A brushless drone motor needs a ring that closes the magnetic path behind its magnets and holds them against their own centrifugal pull.

Measure downward from the shoulder of the aluminium bell. The bell's spigot is 30.68 mm h6 and 4.4 mm long, and your part sits on it. The bell's rim will be turned to match your outside.

Fourteen N52 magnets, poles alternating, are glued into the same bore. Each is 5.2 mm wide, 7 mm long and 1.1 mm thick, weighs 0.3 g, and lies from 3 to 10 mm down, its upper 1.4 mm in a slot in the spigot's end. Across a 0.25 mm air gap they face the stator with about 1.1 T. The motor's leads pass outward 11.5 mm down and must not be touched.

Speed is 21,500 rpm, outdoors, and damp grass is normal. Keep it light, since it has to change speed quickly. Yearly need: 4,000.

The wall is set by magnetism, not strength. Half of each magnet's flux turns each way through the ring: 1.1 T × 5.2 × 7 / (2 × 1.25 × 10.5) gives about 1.5 T in a 1.25 mm wall, and 1.7 T under a notch. At 1 mm these would be 1.9 and 2.1 T, where mild steel is close to saturation, and a thicker wall would only add inertia. Aluminium can't carry the flux at all.

Each magnet pulls outward with 0.0003 kg × 0.0148 m × 2251² = 22 N. That presses it onto the steel, so the glue isn't peeled.

The ring is 33.2 mm outside, with a 30.7 mm H6 bore that is glued to spigot and magnets, and 10.5 mm long. It covers the magnets by 0.5 mm and stays 1 mm above the leads.

S235 tube of 34 × 2 mm needs only light cuts. Bore and outside are turned in one chucking, so they run true to each other. Three notches, 3 × 1 mm, are milled in the upper rim. Nickel plating keeps off rust.

The part in build123d (millimetres):

```python
"""Rotor flux ring. z points up from the motor's mounting face; the bell's shoulder is at z = 18."""

from build123d import *

RING_D, RING_Z, RING_H, RING_EDGE = 33.2, 7.5, 10.5, 0.2
RING_WALL = 1.25  # carries the magnets' flux from pole to pole at under 1.7 T
RING_NOTCHES = 3
RING_NOTCH_W = 3
RING_NOTCH_H = 1
RING_BORE = RING_D - 2 * RING_WALL
UP = (Align.CENTER, Align.CENTER, Align.MIN)
DOWN = (Align.CENTER, Align.CENTER, Align.MAX)
RING_TOP = RING_Z + RING_H

with BuildPart() as ring:
    with Locations((0, 0, RING_Z)):
        Cylinder(RING_D / 2, RING_H, align=UP)
    Hole(RING_BORE / 2)
    chamfer(ring.edges().filter_by(GeomType.CIRCLE), RING_EDGE)
    with Locations((0, 0, RING_TOP)), PolarLocations(RING_D / 2, RING_NOTCHES):
        Box(4 * RING_WALL, RING_NOTCH_W, RING_NOTCH_H, align=DOWN, mode=Mode.SUBTRACT)

result = ring.part
```
